Cools the power module of a servo drive. The drive stands on a panel, and the sink reaches through it into an air shaft. Six per cabinet, 900 a year.

- Datum: the drive's middle on the panel's face; x right, y up, z out.
- Heat: 170 W at worst, from the spindle drive. Shaft air is at most 40 °C and is drawn upward by fans, about 2 m/s (estimate).
- Module: 45 × 107 mm base at the middle, seated at z 0, with M5 screws at y ±46.5 that reach 6 mm behind its seat.
- Drive case: 1.5 mm back with its rear face at z 0, open round the module. M4 fixings at x ±27.5, y −128 and 75, reach 6.5 mm behind that face.
- Panel opening: 73 × 284 mm. The sink comes out forward through it with the drive.
- A shroud closes the shaft at z −74.

The air rises, so the fins must run upright, and a straight extruded profile gives that. 6063 conducts heat well and extrudes into thin fins. The sink is sawn to 280 mm, and its seat is skimmed flat for the module.

- **Outline:** 69 × 280 mm, 2 mm clear of the panel opening all round, so it draws out with the drive.
- **Fins:** seven, 60 mm high, 3 mm thick at the root and 2 mm at the tip, at 11 mm pitch. They end 2 mm from the shroud, so little air can pass behind them. Surface: 7 × 2 × 60 × 280 mm = 0.24 m².
- **Base:** 12 mm thick. It spreads the heat from the 107 mm module along the length, and leaves 3 mm under the 9 mm deep tapping holes.
- **Threads:** two M5 and four M4, 7.5 mm deep, more than the screws reach.

I estimate 0.32 K/W, so 170 × 0.32 = 54 K over the air, or about 94 °C. That has to be tested first.

The part in CadQuery (millimetres):

```python
"""Drive heat sink."""

import cadquery as cq

SINK_L, SINK_BASE, SINK_FIN, SINK_FIN_H, SINK_PITCH, SINK_TAP = 280, 12, (3, 2), 60, 11, 7.5
DRIVE_SINK_W = 69
MODULE_SCREWS = 93
DRIVE_STUDS = [(x, y) for x in (-27.5, 27.5) for y in (-128, 75)]
PITCH = {3: 0.5, 4: 0.7, 5: 0.8, 6: 1, 8: 1.25, 10: 1.5, 16: 1.5, 20: 1.5, 22: 1.5, 32: 1.5}


def sink_section(w):
    root, tip = SINK_FIN
    foot, crest = -SINK_BASE, -SINK_BASE - SINK_FIN_H
    n = int(w // SINK_PITCH) + 1
    fins = [p for x in [(i - (n - 1) / 2) * SINK_PITCH for i in range(n)]
            for p in ((x - root / 2, foot), (x - tip / 2, crest), (x + tip / 2, crest), (x + root / 2, foot))]
    return [(-w / 2, 0), *fins, (w / 2, 0)]


w = DRIVE_SINK_W
studs = DRIVE_STUDS
module_screws = [(0, -MODULE_SCREWS / 2), (0, MODULE_SCREWS / 2)]

sink = cq.Workplane("XZ").polyline(sink_section(w)).close().extrude(SINK_L / 2, both=True)

for thread, places in ((4, studs), (5, module_screws)):
    sink = (
        sink.faces(">Z").workplane(origin=(0, 0, 0))
        .pushPoints(places)
        .cboreHole(thread - PITCH[thread], thread, SINK_TAP, depth=SINK_TAP + 1.5)
    )

result = sink
```
